Needed: the rim of a guard round a turning spool of welding wire on a robot, 300 a year. It keeps hands off the spool and loose turns of wire in. Datum: the spool's axis and the front face of the guard's back; angles run anticlockwise from the horizontal, seen from the front.

- The back is a flat steel disc, 325 mm across and 2 mm thick. It alone carries this part, permanently.
- The spool is 270 mm across and lies from 10 to 113 mm in front of the disc. It is drawn off straight to the front.
- The wire leaves toward a guide 296 mm from the axis at 139°. As the spool empties, it crosses the guard's rim between 168° and 151°.
- The wire is threaded by hand there, through an opening at least 150 mm wide.
- Loads are only knocks and springing wire. Shop air with spatter.
- During welding the wire is live back to the spool. It must touch no metal of the robot, and the disc is bolted to the robot's frame.

With only knocks to bear, a plain strip of 2 mm mild steel is strong enough. It is laser-cut to 105 mm width, rolled to an arc and fillet-welded to the disc, which is the same thickness and so heats evenly. Band and disc are painted together after welding.

The outside radius is 160.5 mm, 2 mm inside the disc's edge. That ledge carries the weld. Inside, the bare steel stands 23.5 mm clear of the spool's flange.

The arc covers 275° and stays open from 110° to 195°. The trim on its ends takes just under 1° at each, so the wire passes with 26° to spare at one end and 40° at the other. The opening is 2 × 158.5 × sin 42.5° = 214 mm across in the steel and about 206 mm between the trims, enough for a hand.

At 105 mm the band ends 8 mm short of the spool's front face, and its trim 6 mm short. The front is open, so a full spool slides off without removing anything of the guard.

Paint alone would not insulate the band. A loose turn that scratches through it would put the live wire on the robot's frame, and welding current could then burn the robot's earth leads. So the band's inside is lined with 2 mm soft PVC sheet, glued on after painting. PVC edge trim, 2 mm thick and without a metal core, is glued over steel and sheet along the front edge and both ends. The liner leaves 21.5 mm free round the spool's flange, and the trim 19.5 mm.

The disc is just as bare, and a loose turn that slips behind the spool lies on it. The disc's designer is asked for the same sheet on its front face, the same trim on its edge across the opening, a strip of the sheet round the spool hub's steel foot, and PVC caps 1 mm thick on the three M10 screw heads that stand out of the disc. The guard is not used until these are on.

Those heads stand 8 mm out, which would leave 10 - 8 - 1 = 1 mm between the caps and the turning spool, and a moulded flange can wobble by that much. So low-head screws are asked for too: their heads are 6 mm high instead of 10, and stand 4 mm out. Behind the spool, 10 - 2 = 8 mm then stays free over the sheet and 10 - 4 - 1 = 5 mm over the caps.

The model, in build123d, is the steel band alone; its sheet and trim are fitted after painting and are not drawn:

```python
"""Guard band.

Z is the spool's axis, and z = 0 the front face of the disc. The arc is drawn from 0 to 275 degrees;
it is welded on turned by 195 degrees anticlockwise, which puts the opening at 110 to 195.
The insulating PVC liner and edge trim are glued on after painting; they are not drawn.
"""

import math
from build123d import *

GUARD_D = 325
GUARD_T = 2
GUARD_H = 105
GUARD_GAP = (110, 195)


def outline(points, r=0):
    """A face through corners (x, y) or (x, y, radius); r rounds those that name no radius."""
    face = Face(Wire.make_polygon([(p[0], p[1], 0) for p in points]))
    face = face if face.normal_at().Z > 0 else Face(Wire.make_polygon([(p[0], p[1], 0) for p in points[::-1]]))
    for p in points:
        if radius := p[2] if len(p) > 2 else r:
            face = face.fillet_2d(radius, [min(face.vertices(), key=lambda v: math.hypot(v.X - p[0], v.Y - p[1]))])
    return face


def rectangle(x0, x1, y0, y1, r=0):
    return outline([(x0, y0), (x1, y0), (x1, y1), (x0, y1)], r)


GUARD_R, GUARD_WRAP = GUARD_D / 2 - 2, 360 - GUARD_GAP[1] + GUARD_GAP[0]

with BuildPart() as band:
    revolve(Rot(90, 0, 0) * rectangle(GUARD_R - GUARD_T, GUARD_R, 0, GUARD_H), Axis.Z, GUARD_WRAP)

result = band.part
```
